This link joins the robot's hollow roll spindle to its wrist and houses two motors. Datum: rear face on the roll axis; x forward, y sideways, z up, in mm.

- **Spindle, x 0:** 72 pilot, 66 bore, eight M6 on 83.
- **Wrist, x 372:** four M8 at (y, z) (−14, ±42) and (30, ±33); 6 mm dowels at (−24, 27) and (36, −8).
- **Tool lines:** a 50 passage along the axis, loose and twisting.
- **Motors, 60 square, 120 long:** one at y −69, z 20, ending at x 372; one at y −68.5, z −20, from x 120 to 240. Keep them apart from the passage.
- **Motor wires:** a 122 × 38 plate with two M5, 106 apart, centred at x 186, z 31.

A removable cover closes the motors' side. Dealers want M8 points on top. Emergency stop: 2,000 N m bending. At most 220 across. IP54, 1,500 a year.

The robot lifts this link all day, so it is aluminium. The shape is a hollow tube with a second room beside it, which a cored sand casting in A356 gives in one piece. It is split on its plane of symmetry, milled on four sides and painted.

A cast partition about 6.5 mm thick separates the lines' passage from the motors' room. The wire plate bolts over a hatch in it, on a thickened pad.

The motors' side is cut open at y −76, through the middle of the motors' room. Their plugs can be reached from the side, and the cover screws to the rim with M4.

At the rear the link narrows to a round neck about 114 mm across. In an emergency stop its most loaded M6 sees 4 × 2,000 / (8 × 0.083) = 12 kN. A class 12.9 screw can be tightened to about 15 kN, so the joint holds.

Toward the wrist the body is about 128 mm high and 170 mm wide with its cover. Four pads on top take the dealers' M8 screws. With 12 mm of thread, a hole is about 18 mm deep to its drill's point. Flush pads would leave a wall of only about 9.5 mm, and three of the holes would break through it: two into the motors' room and one into the lines' passage. That would lose IP54, and a long screw could damage the wires and lines. So the pads stand 11 mm above the body, which makes it 139 mm high there, and all four holes are blind, with at least 3.7 mm of metal left under them. An M8 × 8 set screw keeps each thread clean until it is used. A dealer's screw may go in 12 mm at most, or it jams before it clamps.

The part in build123d (millimetres):

```python
"""Forearm. x is counted from the wrist centre: the brief's x 0, the rear face, lies at -612 here."""

import math
from bisect import bisect
from collections import namedtuple
from functools import cache
from itertools import accumulate
from build123d import *

FOREARM = 835  # J3 to the wrist centre


def circle_of(d, angles, at=(0, 0), first=0):
    """Points on a bolt circle: so many evenly spaced, or at the angles listed."""
    angles = [360 * k / angles for k in range(angles)] if isinstance(angles, int) else angles
    return [(at[0] + d / 2 * math.cos(math.radians(a + first)), at[1] + d / 2 * math.sin(math.radians(a + first))) for a in angles]


def both_sides(*points):
    return [(a, side * b) for a, b in points for side in (1, -1)]


def moved(points, by):
    return [(a + by[0], b + by[1]) for a, b in points]


STOCK = 3
DRAFT = 2
LEAD = 0.5
R18 = 9.728  # ISO 7 R1/8
PITCH = {3: 0.5, 4: 0.7, 5: 0.8, 6: 1, 8: 1.25, R18: 0.907, 10: 1.5, 12: 1.75, 16: 1.5, 25: 1.5, 36: 1.5}
CORD, GROOVE_W, GROOVE_DEPTH = 2, 2.8, 1.5  # ISO 3601 face seal
RAMP_ANGLE = 30
NECK_X = 223
J4_BORE = 66
NECK_SCREWS = circle_of(83, 8, first=22.5)
NECK_W = NECK_X - FOREARM
FOREARM_END = -240
COVER_END = -258
SEAM_Y = -76
PASSAGE = 50
FULL_SECTION = (64, 47, -60, -123, 4, 4.2)
FOREARM_ROWS = [(NECK_W - STOCK, 57, 57, 0, -57, 2.4, 2.4), (-575, 57, 56, -4, -59, 2.5, 2.5), (-535, 60, 52, -25, -78, 3, 3.1), (-492, 64, 48, -55, -117, 3.8, 4), (-465, *FULL_SECTION), (FOREARM_END + STOCK, *FULL_SECTION)]
NECK_FACET = [(NECK_W - 8, 55), (-572, 55.5, 50), (-542, 71, 40), (-524, 91), (NECK_W - 8, 91)]  # on each diagonal of the motors' side
BAY, BAY_AT, BAY_X, PARTITION_Y = (68, 107, 4), (-68.5, 0), -496, -28  # the two motors' sealed room, walled off from the passage
HATCH, HATCH_AT, HATCH_Y = (86, 26, 8), (-426, 31), BAY_AT[0] + BAY[0] / 2 - 2
GLAND_PLATE_SIZE = (122, 38, 10)
GLAND_PLATE_SCREWS = [(-53, 0), (53, 0)]
COVER_SCREWS, COVER_NOTCHES = (both_sides(*[(x, 58.8 + out) for x in (-470, -402, -334, -270)], (-504 - out, 42)) for out in (0, 1.5))
PAD_HOLES, PAD_Z = [(x, y) for x in (-340, -256) for y in (-38, 10)], 75  # so high that the holes end above both rooms
WRIST_SCREWS = both_sides((-14, 42), (30, 33))
WRIST_DOWELS = [(-24, 27), (36, -8)]
WAYS = {"+X": (1, 0, 0), "-X": (-1, 0, 0), "+Y": (0, 1, 0), "-Y": (0, -1, 0), "+Z": (0, 0, 1), "-Z": (0, 0, -1)}
FACING = {"X": "+X", "Y": "-Y", "Z": "+Z"}  # sketches across an axis read (y, z), (x, z) and (x, y)
CUT = Mode.SUBTRACT


def point(axis, level, at):
    return {"X": (level, at[0], at[1]), "Y": (at[0], level, at[1]), "Z": (at[0], at[1], level)}[axis]


def plane(way, level=0, at=(0, 0)):
    return Plane(point(way[1], level, at), x_dir=(0, 1, 0) if way[1] == "X" else (1, 0, 0), z_dir=WAYS[way])


def sketch(shape, axis="Z", level=0, at=(0, 0)):
    """A circle (its diameter), a rounded rectangle (width, height, radius) or a polygon [(a, b) or (a, b, radius), ...] across an axis."""
    with BuildSketch(plane(FACING[axis], level, at)) as drawn:
        if isinstance(shape, list):
            clockwise = sum(p[0] * q[1] - q[0] * p[1] for p, q in zip(shape, shape[1:] + shape[:1])) < 0
            Polygon(*[p[:2] for p in (shape[::-1] if clockwise else shape)], align=None)
            for a, b, radius in (p for p in shape if len(p) == 3):
                fillet(drawn.vertices().sort_by_distance((a, b, 0))[0], radius)
        elif isinstance(shape, tuple):
            RectangleRounded(*shape) if shape[2] else Rectangle(*shape[:2])
        else:
            Circle(shape / 2)
    return drawn.sketch.face()


def prism(shape, axis, start, end, at=(0, 0), mode=Mode.ADD):
    """Extrudes a sketch along an axis, at one point or at each of a list."""
    faces = [sketch(shape, axis, start, p) for p in (at if isinstance(at, list) else [at])]
    extrude(faces, abs(end - start), dir=WAYS[("+" if end > start else "-") + axis], mode=mode)


def boss(shape, axis, start, end, at=(0, 0), edge=0, draft=DRAFT, mode=Mode.ADD):
    """A cast pad or pocket: it tapers from start to end, where its edge is rounded."""
    way = Vector(WAYS[("+" if end > start else "-") + axis])
    for p in at if isinstance(at, list) else [at]:
        face = sketch(shape, axis, start, p)
        with BuildPart(mode=Mode.PRIVATE) as pad:
            extrude(face, abs(end - start), dir=way)
            walls = [f for f in pad.faces() if abs(f.normal_at().dot(way)) < 0.5]
            add(pad.part.solid().draft(walls, Plane(face.center(), z_dir=way), draft), mode=Mode.REPLACE)
            if edge:
                fillet(pad.faces().sort_by(Axis((0, 0, 0), way))[-1].edges(), edge)
        add(pad.part, mode=mode)


def spin(profile, axis="Z", at=(0, 0), mode=Mode.ADD):
    """Revolves a closed profile of (diameter, station) or (diameter, station, corner radius) about an axis."""
    face = sketch([(p[0] / 2, *p[1:]) for p in profile], "Y")
    where = plane("+" + axis, 0, at)
    revolve(where.location * face, Axis(where.origin, where.z_dir), mode=mode)


Side = namedtuple("Side", "way features frame", defaults=(None,))
Mill = namedtuple("Mill", "shape top floor at fit deep ramp", defaults=((0, 0), False, False, 0))  # a face, pocket or seat; a fit has a lead-in, unless it lies too deep for one; ramp: the length of one for a seal
Groove = namedtuple("Groove", "bore top at", defaults=((0, 0),))  # for the O-ring of this bore
Annulus = namedtuple("Annulus", "inner outer top floor at", defaults=((0, 0),))  # a pocket between two diameters
Drill = namedtuple("Drill", "d top floor points kind", defaults=("twist",))  # twist, flat or ream
Tap = namedtuple("Tap", "d top floor points pilot pitch", defaults=(None, None))  # pilot: where the tap drill ends, if it goes on; pitch: if not that of PITCH


def tap_drill(feature, out):
    """The hole that a tap needs; out is the sign of the side that it comes from."""
    pitch = feature.pitch or PITCH[feature.d]
    floor = feature.floor - out * 3 * pitch if feature.pilot is None else feature.pilot
    return Drill(round(feature.d - pitch + 0.01, 1), feature.top, floor, feature.points, "flat" if feature.d >= 25 else "twist")


def drilled(hole, out):
    tip = 0 if hole.kind == "flat" else 0.3 * hole.d
    return [(hole.d, hole.floor), (0, hole.floor - out * tip)]


def lead_in(ramp):
    """The length and the depth of a seal's ramp, or without one of the usual chamfer."""
    return (ramp, ramp * math.tan(math.radians(RAMP_ANGLE))) if ramp else (LEAD, LEAD)


def machine(sides):
    """Cuts the listed features from the part that is being built."""
    for way, features, frame in sides:
        axis, out = way[1], 1 if way[0] == "+" else -1
        for f in features:
            with BuildPart(mode=Mode.PRIVATE) as cutter:
                if isinstance(f, Mill) and f.fit and not f.deep:
                    length, drop = lead_in(f.ramp)
                    spin([(0, f.top), (f.shape + 2 * drop, f.top), (f.shape, f.top - out * length), (f.shape, f.floor), (0, f.floor)], axis)
                elif isinstance(f, Mill):
                    prism(f.shape, axis, f.top, f.floor)
                elif isinstance(f, Groove):
                    inner, outer, floor = f.bore + CORD - GROOVE_W, f.bore + CORD + GROOVE_W, f.top - out * GROOVE_DEPTH
                    spin([(inner, f.top), (outer, f.top), (outer, floor), (inner, floor)], axis)
                elif isinstance(f, Annulus):
                    spin([(f.inner, f.top), (f.outer, f.top), (f.outer, f.floor), (f.inner, f.floor)], axis)
                elif isinstance(f, Tap):
                    pilot = tap_drill(f, out)
                    spin([(0, f.top), (f.d, f.top), (f.d, f.floor), (pilot.d, f.floor), *drilled(pilot, out)], axis)
                elif f.kind == "ream":
                    pilot = Drill(f.d - 0.2, f.top, f.floor - out, f.points)
                    spin([(0, f.top), (f.d, f.top), (f.d, f.floor), (pilot.d, f.floor), *drilled(pilot, out)], axis)
                else:
                    spin([(0, f.top), (f.d, f.top), *drilled(f, out)], axis)
            places = f.points if isinstance(f, (Drill, Tap)) else f.at if isinstance(f.at, list) else [f.at]
            add([(frame or Location()) * Pos(point(axis, 0, p)) * cutter.part for p in places], mode=CUT)


def section(x, half, far, mid, near, n_near, n_far):
    """The outline across X: widest at y = mid, reaching to y = near and y = far. n: 2 an ellipse, 6 nearly square."""
    edges = []
    for high, power in ((near - mid, n_near), (far - mid, n_far)):
        if abs(high) < 1e-6:
            edges.append(Edge.make_line((x, mid, half), (x, mid, -half)))
            continue
        turns = [k * math.pi / 400 for k in range(401)]
        fine = [(mid + high * (abs(math.sin(t)) ** (2 / power) if 0 < k < 400 else 0), half * math.copysign(abs(math.cos(t)) ** (2 / power), math.cos(t))) for k, t in enumerate(turns)]
        fine = [(y - (y - mid) / abs(high) * abs(z) * math.tan(math.radians(DRAFT)), z) for y, z in fine]  # draft from the parting
        run = [0, *accumulate(math.dist(a, b) for a, b in zip(fine, fine[1:]))]
        spots = [(bisect(run, run[-1] * k / 16) - 1, run[-1] * k / 16) for k in range(1, 16)]
        between = [[a + (b - a) * (s - run[i]) / (run[i + 1] - run[i]) for a, b in zip(fine[i], fine[i + 1])] for i, s in spots]
        ways = [Vector(0, math.copysign(run[-1] / 16, way * high), 0) + Vector(0, 0, -run[-1] / 16 * math.tan(math.radians(DRAFT)) * (far == mid)) for way in (1, -1)]
        edges.append(Edge.make_spline([Vector(x, *p) for p in (fine[0], *between, fine[-1])], ways, parameters=list(range(17)), scale=False))
    return Face(Wire(edges))


def even(rows, count):
    """Rows at even steps, on curves that pass through the given ones and never overshoot them."""
    steps = [math.hypot(b[0] - a[0], max(abs(v - u) for u, v in zip(a[1:5], b[1:5]))) for a, b in zip(rows, rows[1:])]
    rates = [[(v - u) / h for u, v in zip(a, b)] for a, b, h in zip(rows, rows[1:], steps)]
    slopes = [rates[0], *([2 * p * q / (p + q) if p * q > 0 else 0 for p, q in zip(a, b)] for a, b in zip(rates, rates[1:])), rates[-1]]
    for i in range(count):
        s, k = i * sum(steps) / (count - 1), 0
        while k < len(steps) - 1 and s > steps[k]:
            s, k = s - steps[k], k + 1
        t, h = s / steps[k], steps[k]
        yield [(1 + 2 * t) * (1 - t) ** 2 * a + t * (1 - t) ** 2 * h * p + t * t * (3 - 2 * t) * b + t * t * (t - 1) * h * q for a, b, p, q in zip(rows[k], rows[k + 1], slopes[k], slopes[k + 1])]


def flow(rows, count=20, mode=Mode.ADD):
    """Lofts a smooth body along X."""
    loft([section(*row) for row in even(rows, count)], mode=mode)


@cache
def forearm_body():
    """Forearm and cover as one body."""
    with BuildPart() as skin:
        flow(FOREARM_ROWS, 28)
    return skin.part


@cache
def forearm_skin():
    with BuildPart() as skin:
        add(forearm_body())
        prism([(NECK_W, SEAM_Y - 2), (COVER_END - 2, SEAM_Y - 2), (COVER_END - 2, -140), (NECK_W, -140)], "Z", -80, 80, mode=CUT)
        for angle in (45, 135):
            extrude(Rot(angle, 0, 0) * sketch(NECK_FACET, "Y"), 60, both=True, mode=CUT)
        boss(22, "Z", 50, PAD_Z + 2, PAD_HOLES, draft=5)
    return skin.part


@cache
def forearm_room():
    with BuildPart() as room:
        flow([(-590, 36, 36, 0, -36, 2, 2), (-560, 46, 46, -4, -48, 2.5, 2.5), (-530, 48, 43, 0, -44, 3, 3), (-496, 54, 39, -6, PARTITION_Y, 5, 3.2), (-270, 54, 39, -6, PARTITION_Y, 5, 3.2)], 16)
        prism(BAY, "X", BAY_X, FOREARM_END + 30, BAY_AT)
        prism((32, 78, 6), "X", -280, FOREARM_END + 28, (-95, 0))
        prism((GLAND_PLATE_SIZE[0] + 2, 60, 10), "Y", PARTITION_Y - 3, HATCH_Y - 1.5, (HATCH_AT[0], HATCH_AT[1] + 10.5), CUT)  # pad for the gland plate
        prism(J4_BORE, "X", NECK_W - 30, -580)
        prism(PASSAGE + 2, "X", -280, FOREARM_END + 30)
    return room.part


FOREARM_CUTS = [
    Side("-Y", [Mill((340, 220, 42), -126, SEAM_Y, (COVER_END - 170, 0)), Tap(4, SEAM_Y, SEAM_Y + 8.5, COVER_SCREWS),
                Mill((GLAND_PLATE_SIZE[0] + 10, 46, 10), HATCH_Y - 4, HATCH_Y, (HATCH_AT[0], HATCH_AT[1] - 3)), Mill(HATCH, HATCH_Y, PARTITION_Y + 7, HATCH_AT),
                Tap(5, HATCH_Y, PARTITION_Y + 4, moved(GLAND_PLATE_SCREWS, HATCH_AT))]),
    Side("+X", [Mill((260, 220, 45), FOREARM_END + 6, FOREARM_END, (-37, 0)), Tap(8, FOREARM_END, FOREARM_END - 21, WRIST_SCREWS), Drill(6, FOREARM_END, FOREARM_END - 10, WRIST_DOWELS, "ream")]),
    Side("-X", [Mill((210, 210, 45), NECK_W - 6, NECK_W), Mill(J4_BORE + 6, NECK_W, NECK_W + 5, fit=True), Tap(6, NECK_W, NECK_W + 15, NECK_SCREWS)]),
    Side("+Z", [Drill(20, PAD_Z + 4, PAD_Z, PAD_HOLES, "flat"), Tap(8, PAD_Z, PAD_Z - 12, PAD_HOLES)])]

with BuildPart() as forearm:
    add(forearm_skin())
    add(forearm_room(), mode=CUT)
    machine(FOREARM_CUTS)

result = forearm.part
```
